This is the body of a 200 W motor that stands between two end shields and carries the stator. Positions z run along the motor axis from the front end face; angles run round it.

- Shields seat at z = 0 and z = 104, on spigots 119.9 in diameter and 4 high.
- Stator: 120.1 outside, 50 long, middle at z = 52, steel; windings at each end stay within 104 diameter. It must not turn under 0.7 N m, even hot.
- Terminal box, flat-based, 70 x 44, centred at z = 37, 50 degrees. M4 screws at z = 11, 13 toward larger angles, and at z = 63, 13 toward smaller ones; M2.5 strip screws at z = 37, 4 to either side. Leads enter near z = 17.
- Rating plate at 125 degrees, M3 screws at z = 24 and 82.
- Tie rods of 6 mm pass at radius 74, at 90, 180 and 315 degrees.
- It must shed the motor's heat. 200 a year.

The section is the same from end to end, so I saw it from an aluminium extrusion and let the die make the cooling grooves, 3 deep, in a 136 outside. That leaves 5 mm of wall under the grooves and 3 mm to the tie rods. One side stays flat, 44 wide, for the terminal box.

The bore is 120, so the warmed frame shrinks onto the stator with 0.1 mm. Aluminium outgrows steel by about 0.0014 mm per degree on this diameter, so the grip is gone some 70 degrees above room temperature. A 4 mm pin hole at z = 52, under the terminal box, therefore takes the torque. A step to 118.5 ends at z = 27 and stops the stator in the right place, while the windings still clear it.

Both ends are bored for the spigots, which keeps the shields' bearings in line. The screw holes are drilled in a jig.

The part in CadQuery (millimetres):

```python
"""Motor frame."""

import math
import cadquery as cq

PITCH = {2.5: 0.45, 3: 0.5, 4: 0.7, 5: 0.8, 6: 1, 8: 1.25, 10: 1.5, 12: 1.75, 16: 2, 20: 1.5}
STRIP_PITCH = 8
Z = (0, 0, 1)


def polar(r, angles):
    return [(r * math.cos(math.radians(a)), r * math.sin(math.radians(a))) for a in angles]


def turned(points):
    return cq.Workplane("XZ").polyline(points).close().revolve(360, (0, 0, 0), (0, 1, 0))


def core_size(d):
    return round(round((d - PITCH[d]) / 0.1 + 0.01) * 0.1, 1)


def drilled(seat, points, d, depth):
    return cq.Workplane(seat).pushPoints(points).circle(d / 2).extrude(-depth)


def tapped(seat, points, d, depth):
    r, core, end = d / 2, core_size(d) / 2, -depth - 2 * PITCH[d]
    body = turned([(0, 0), (r, 0), (r, -depth), (core, -depth), (core, end), (0, end - 0.36 * core)]).val()
    return cq.Workplane(seat).pushPoints(points).eachpoint(lambda place: body.moved(place), True)


def strip_screws(poles):
    return [side * STRIP_PITCH * (poles - 2) / 2 for side in (-1, 1)]


FRAME_X0, FRAME_X1 = -120, -16
FRAME_D, RIB_ROOT, RIB_COUNT, RIB_GAP = 136, 130, 36, 3.6
STATOR_D = 120
STACK = 50
STATOR_STOP = 118.5
FRAME_L, MOTOR_MID = FRAME_X1 - FRAME_X0, (FRAME_X0 + FRAME_X1) / 2
SHIELD_SPIGOT = 4
BOX_ANGLE = 50
BOX_X = -83
BOX_W = 44
BOX_SCREWS, LEAD_X = [(-26, -13), (26, 13)], -20
RATING_ANGLE = 125
RATING_X = -67
RATING_SCREWS = (-29, 29)
BOX_SEAT = cq.Plane((*polar(FRAME_D / 2, [BOX_ANGLE])[0], BOX_X - FRAME_X0), Z, (*polar(1, [BOX_ANGLE])[0], 0))
RIB_HALF = math.radians(180 / RIB_COUNT) - RIB_GAP / FRAME_D
RATING_SEAT = cq.Plane(
    (*polar(FRAME_D / 2 * math.cos(RIB_HALF), [RATING_ANGLE])[0], RATING_X - FRAME_X0),
    Z,
    (*polar(1, [RATING_ANGLE])[0], 0),
)

CHAMFER = 0.5
STOP_Z0, STOP_Z1 = SHIELD_SPIGOT + 1, (FRAME_L - STACK) / 2
FRAME_BORE = [
    (STATOR_D / 2 + CHAMFER, FRAME_L),
    (STATOR_D / 2, FRAME_L - CHAMFER),
    (STATOR_D / 2, STOP_Z1),
    (STATOR_STOP / 2, STOP_Z1),
    (STATOR_STOP / 2, STOP_Z0),
    (STATOR_D / 2, STOP_Z0),
    (STATOR_D / 2, CHAMFER),
    (STATOR_D / 2 + CHAMFER, 0),
]
FRAME_WALL, PIN_X = (FRAME_D - STATOR_D) / 2, MOTOR_MID - BOX_X


def frame_section():
    """Ribs all round, with a flat land for the terminal box."""
    step, half = 360 / RIB_COUNT, math.degrees(RIB_GAP / FRAME_D)
    points = []
    for k in range(RIB_COUNT):
        a = step * k
        if abs(a - BOX_ANGLE) > 25:
            points += [(q + a, r) for q, r in ((-half, FRAME_D / 2), (-half / 2, RIB_ROOT / 2), (half / 2, RIB_ROOT / 2), (half, FRAME_D / 2))]
    lean = math.degrees(math.atan2(BOX_W, FRAME_D))
    points += [(BOX_ANGLE + side * q, r) for side in (-1, 1) for q, r in ((lean, math.hypot(BOX_W, FRAME_D) / 2), (lean + 2, FRAME_D / 2))]
    return [polar(r, [a])[0] for a, r in sorted(points)]


result = (
    cq.Workplane("XY")
    .polyline(frame_section())
    .close()
    .extrude(FRAME_L)
    .cut(turned([(0, 0), (0, FRAME_L), *FRAME_BORE]))
    .cut(drilled(BOX_SEAT, BOX_SCREWS, 4, 11))
    .cut(drilled(BOX_SEAT, [(LEAD_X, 0)], 12, 10))
    .cut(drilled(BOX_SEAT, [(PIN_X, 0)], 4, FRAME_WALL + 0.5))
    .cut(tapped(BOX_SEAT, [(0, y) for y in strip_screws(3)], 2.5, 6.2))
    .cut(tapped(RATING_SEAT, [(x, 0) for x in RATING_SCREWS], 3, 5))
)
```
